The piston links a door closer's pinion, spring and oil. Datum: the shaft axis, positive toward the valve end, door shut.

- Bore: Ø30 H6, axis 21 mm from the shaft.
- Pinion: 12 teeth, module 1.25, 20°, shift 0.4; up to 25 N m with the open door forced shut.
- Travel: 27.2 mm negative. Door shut, the piston's own zero stands at −0.33.
- Spring: Ø22.2, foot at −61.5, about 111 long, 445 to 975 N.
- Ø2.5 ports on the shaft's side, 7 mm off centre: at 41.5, covered below 8.4 mm of travel; at 28, open to the shaft's side below 9.4 mm; at 53, always open.
- End plugs start at ±59.5; the positive one is hollow, Ø26.4.

Oil passes freely as the spring is squeezed, and is relieved at 60 bar on return. Valve parts: check ball Ø4, spring pin 2 × 8; relief ball Ø3.5, its spring Ø3.8 × 10 (17 N), screw M5 × 5.

100,000 a year.

Teeth, a sealing surface and a spring housing in one piece need a steel that hardens: C45, turned, with the rack cut, hardened and the outside ground to Ø29.97. The 0.03 mm of play is the seal.

Measured from the piston's own zero, the guided length runs from −20 to 52. The spring sits in a Ø23 bore with its floor at 49.5, so 69.5 mm of it is held straight. That bore is 1.8 mm off centre, away from the rack, which leaves 1.7 mm of wall both under the teeth and opposite.

The rack has 15 gaps. The last, at 35.3, opens the port at 28 at the right moment. The solid head beyond it covers the port at 41.5 and stops short of the one at 53.

A Ø24 nose, small enough for the plug's hollow, holds both valves. The check ball sits on a Ø3 seat under its cross pin. The relief ball's Ø1.9 seat gives 6 × 2.84 = 17 N at 60 bar. Its drilling runs across the nose, so its screw can be set before the piston goes in.

CAD program (CadQuery, mm):

```python
"""Piston. Z runs along its axis toward the valve end, X away from the shaft.
With the door shut, the origin stands 0.33 mm to the negative side of the shaft axis."""

from math import pi, radians, sqrt, tan
import cadquery as cq

BORE_X, SHAFT_X = 42, 21
BORE = 30
LEAD_ANGLE = 30
MODULE = 1.25
TEETH = 12
SHIFT = 0.4
BACKLASH = 0.08
PRESSURE_ANGLE = 20
PITCH_R, TOOTH_PITCH = MODULE * TEETH / 2, pi * MODULE
RACK_LINE = BORE_X - SHAFT_X - PITCH_R - SHIFT * MODULE
RACK_GAPS = [i * TOOTH_PITCH for i in range(-5, 10)]  # the rack runs out at the skirt's end
PISTON_D = BORE - 0.03  # seals by its fit
SKIRT, FLAT_END, FLOOR, HEAD, NOSE, NOSE_D = -20, 39, 49.5, 52, 58.5, 24  # along the piston, from its origin
SPRING_BORE, SPRING_OFFSET, SPRING_LEAD = 23, 1.8, 1  # off centre, to leave metal under the rack
SPRING_MOUTH = SPRING_BORE + 2 * SPRING_LEAD * tan(radians(LEAD_ANGLE))
POINT = tan(radians(31))  # height of a drill's point over its radius
BALL_X, BALL_D, BALL_POCKET, BALL_SEAT, BALL_LIFT = 6, 4, 5, 3, 1
BALL_PIN = 2
BALL_PIN_Z = 56.2
BALL_Z = BALL_PIN_Z - BALL_PIN / 2 - BALL_LIFT - BALL_D / 2
BALL_POCKET_Z = BALL_Z - sqrt(BALL_D**2 - BALL_SEAT**2) / 2 + POINT * (BALL_POCKET - BALL_SEAT) / 2
RELIEF_Z = 55
RELIEF_BALL = 3.5
RELIEF_SEAT = 1.9
RELIEF_POCKET = 4.2
RELIEF_DRAIN = 3
RELIEF_SCREW = 5
RELIEF_SCREW_Y = 6.5
RELIEF_TAP = 7.5
RELIEF_SPRING_D = 3.8
RELIEF_WIRE = 0.6
RELIEF_L = 10
RELIEF_Y = RELIEF_SCREW_Y - RELIEF_L - sqrt(RELIEF_BALL**2 - (RELIEF_SPRING_D - 2 * RELIEF_WIRE) ** 2) / 2
RELIEF_SEAT_Y = RELIEF_Y - sqrt(RELIEF_BALL**2 - RELIEF_SEAT**2) / 2
RELIEF_POCKET_Y = RELIEF_SEAT_Y + POINT * (RELIEF_POCKET - RELIEF_SEAT) / 2


def section(points, plane="XZ", origin=(0, 0, 0)):
    """Half section of a round piece, from (diameter, height) points about the plane's y axis."""
    return cq.Workplane(plane, origin=origin).polyline([(d / 2, h) for d, h in points]).close()


def stepped(points, plane="XZ", origin=(0, 0, 0)):
    """A stepped hole along the plane's y axis, from (diameter, height) points."""
    profile = section([(0, points[0][1]), *points, (0, points[-1][1])], plane, origin)
    return profile.revolve(360, (0, 0, 0), (0, 1, 0))


slope, tip, root = tan(radians(PRESSURE_ANGLE)), RACK_LINE + MODULE, RACK_LINE - 1.25 * MODULE
gap = lambda x: TOOTH_PITCH / 4 + BACKLASH / 2 + (x - RACK_LINE) * slope

piston = section([(0, SKIRT), (PISTON_D - 1, SKIRT), (PISTON_D, SKIRT + 0.5), (PISTON_D, HEAD - 0.5), (PISTON_D - 1, HEAD),
                  (NOSE_D, HEAD), (NOSE_D, NOSE - 0.5), (NOSE_D - 1, NOSE), (0, NOSE)]).revolve(360, (0, 0, 0), (0, 1, 0))

flat = (
    cq.Workplane("XZ")
    .polyline([(-BORE, SKIRT), (-tip, SKIRT), (-tip, FLAT_END), (-BORE, FLAT_END)])
    .close()
    .extrude(BORE, both=True)
)
gaps = cq.Workplane("XZ")
for z in RACK_GAPS:
    gaps = gaps.polyline([(-tip, z - gap(tip)), (-root, z - gap(root)), (-root, z + gap(root)), (-tip, z + gap(tip))]).close()
piston = piston.cut(flat).cut(gaps.extrude(BORE, both=True))

piston = piston.cut(stepped([(SPRING_MOUTH, SKIRT), (SPRING_BORE, SKIRT + SPRING_LEAD), (SPRING_BORE, FLOOR)],
                            origin=(SPRING_OFFSET, 0, 0)))
piston = piston.cut(stepped([(BALL_POCKET, NOSE), (BALL_POCKET, BALL_POCKET_Z),
                             (BALL_SEAT, BALL_POCKET_Z - POINT * (BALL_POCKET - BALL_SEAT) / 2), (BALL_SEAT, FLOOR)],
                            origin=(BALL_X, 0, 0)))
piston = piston.cut(cq.Workplane("YZ", origin=(BALL_X, 0, BALL_PIN_Z)).circle(BALL_PIN / 2).extrude(NOSE_D / 2))

rim = NOSE_D / 2
piston = piston.cut(stepped([(RELIEF_SCREW, rim), (RELIEF_SCREW, rim - RELIEF_TAP), (RELIEF_POCKET, rim - RELIEF_TAP),
                             (RELIEF_POCKET, RELIEF_POCKET_Y), (RELIEF_SEAT, RELIEF_SEAT_Y), (RELIEF_SEAT, -rim)],
                            "XY", origin=(0, 0, RELIEF_Z)))
piston = piston.cut(cq.Workplane("XY", origin=(0, 0, FLOOR)).circle(RELIEF_DRAIN / 2).extrude(RELIEF_Z - FLOOR))

result = piston
```
